Tightening this nut closes a ring of 18 plastic fingers onto a cable, in plants that are foamed and hosed daily. Cables reach 15 mm, preferably 17 mm.

All heights are from the enclosure wall. The steel body has an M27 x 1.5 thread from 11.4 to 17.5 mm; below it a 25 mm neck runs down to a shoulder, which slopes from 25 mm across at 5.4 mm to 32 mm at 3.6 mm. The fingers are 25.1 mm across at 19.5 mm and 24.9 mm at 25.8 mm, then bevelled to 22.5 mm at their tips, 27.2 mm up. Four turns from first touch should press the tips in by nearly 5 mm.

Fitters use an open 30 mm spanner and 8 N m, which gives about 1.5 kN of thrust. Stay within 36 mm diameter and 35 mm from the wall. Exposed metal: Ra 0.8 µm, with no thread showing once closed. Yearly need: 30,000.

Daily foam and a smooth exposed surface point to 316L, turned from bar, with a domed end that sheds water and two milled flats instead of a hexagon's six corners.

A 45° cone inside moves the fingers inward about as far as the nut advances, so four turns, 6 mm, are enough. It ends in a 17.6 mm hole with rounded edges, which passes a 17 mm cable.

At first touch the skirt's end stands at 12.2 mm, with 5.3 mm of thread overlapping. One turn covers the body's thread, and after four the skirt is still about 1 mm clear of the shoulder. Between thread and cone a relief 2.5 mm wide lets the threading tool run out and takes the end of the body.

The outside is 32 mm, which leaves 1.4 mm of wall at the flats over the relief. At the relief's upper end, where the dome has begun, the section is about 188 mm², so the thrust gives 1,500 / 188 ≈ 8 MPa.

The part in FreeCAD (millimetres):

```python
"""Cap nut. Heights are from the skirt's end, not from the enclosure wall; z points away from the wall."""

import math

import FreeCAD as App
import Part
from FreeCAD import Vector

CAP_THREAD_D = 27
OUTER_D = 32
FLATS = 30  # open spanner 30
EDGE = 0.2
CAP_L = 18.2
SKIRT_D, SKIRT_L, SKIRT_R = 29.4, 4, 4
DOME_R = 7.5
HOLE_D, HOLE_R = 17.6, 0.4
CAP_THREAD_L = 10.2
RELIEF_D, RELIEF_W = 27.2, 2.5
CONE_Z = CAP_THREAD_L + RELIEF_W
CONE_TOP = CONE_Z + (RELIEF_D - HOLE_D) / 2  # a cone of 45 degrees closes the fingers
DOME_OFFSET = OUTER_D / 2 - DOME_R
DOME_Z = CAP_L - HOLE_R - math.sqrt((DOME_R - HOLE_R) ** 2 - (HOLE_D / 2 + HOLE_R - DOME_OFFSET) ** 2)


def point(r, z):
    """A point of the section, which lies in the YZ plane so that the seam falls on a flat."""
    return Vector(0, r, z)


def corner_arc(before, corner, after, radius):
    """The arc that rounds the corner between two straight lines."""
    u = (before - corner).normalize()
    v = (after - corner).normalize()
    half = u.getAngle(v) / 2
    bisector = (u + v).normalize()
    length = radius / math.tan(half)
    middle = corner + bisector * (radius / math.sin(half) - radius)
    return Part.Arc(corner + u * length, middle, corner + v * length)


def spanner_flats():
    """What the two flats leave of a turned piece."""
    return Part.makeBox(2 * OUTER_D, FLATS, 4 * OUTER_D, Vector(-OUTER_D, -FLATS / 2, -2 * OUTER_D))


def cap_section():
    dome_centre = point(DOME_OFFSET, DOME_Z)
    rim_centre = point(HOLE_D / 2 + HOLE_R, CAP_L - HOLE_R)
    dome_start = point(OUTER_D / 2, DOME_Z)
    dome_end = dome_centre + (rim_centre - dome_centre).normalize() * DOME_R
    dome = Part.Arc(dome_start, dome_centre + point(1, 1).normalize() * DOME_R, dome_end)
    rim_end = point(HOLE_D / 2, CAP_L - HOLE_R)
    rim = Part.Arc(dome_end, rim_centre + point(-1, 1).normalize() * HOLE_R, rim_end)

    relief = point(RELIEF_D / 2, CONE_Z)
    cone = corner_arc(rim_end, point(HOLE_D / 2, CONE_TOP), relief, HOLE_R)
    skirt_bottom = point(SKIRT_D / 2, 0)
    skirt_top = point(OUTER_D / 2, SKIRT_L)
    edge = corner_arc(point(CAP_THREAD_D / 2, 0), skirt_bottom, skirt_top, EDGE)
    skirt = corner_arc(skirt_bottom, skirt_top, dome_start, SKIRT_R)

    # hole, cone, relief and thread
    edges = [rim.toShape(), Part.LineSegment(rim_end, cone.StartPoint).toShape(), cone.toShape()]
    edges += Part.makePolygon([
        cone.EndPoint, relief, point(RELIEF_D / 2, CAP_THREAD_L),
        point(CAP_THREAD_D / 2, CAP_THREAD_L), point(CAP_THREAD_D / 2, EDGE),
        point(CAP_THREAD_D / 2 + EDGE, 0), edge.StartPoint]).Edges
    # skirt and barrel
    edges += [
        edge.toShape(), Part.LineSegment(edge.EndPoint, skirt.StartPoint).toShape(),
        skirt.toShape(), Part.LineSegment(skirt.EndPoint, dome_start).toShape(),
        dome.toShape()]
    return Part.Face(Part.Wire(edges))


cap = cap_section().revolve(Vector(0, 0, 0), Vector(0, 0, 1), 360)
cap = cap.common(spanner_flats())

result = cap
Part.show(result)
```
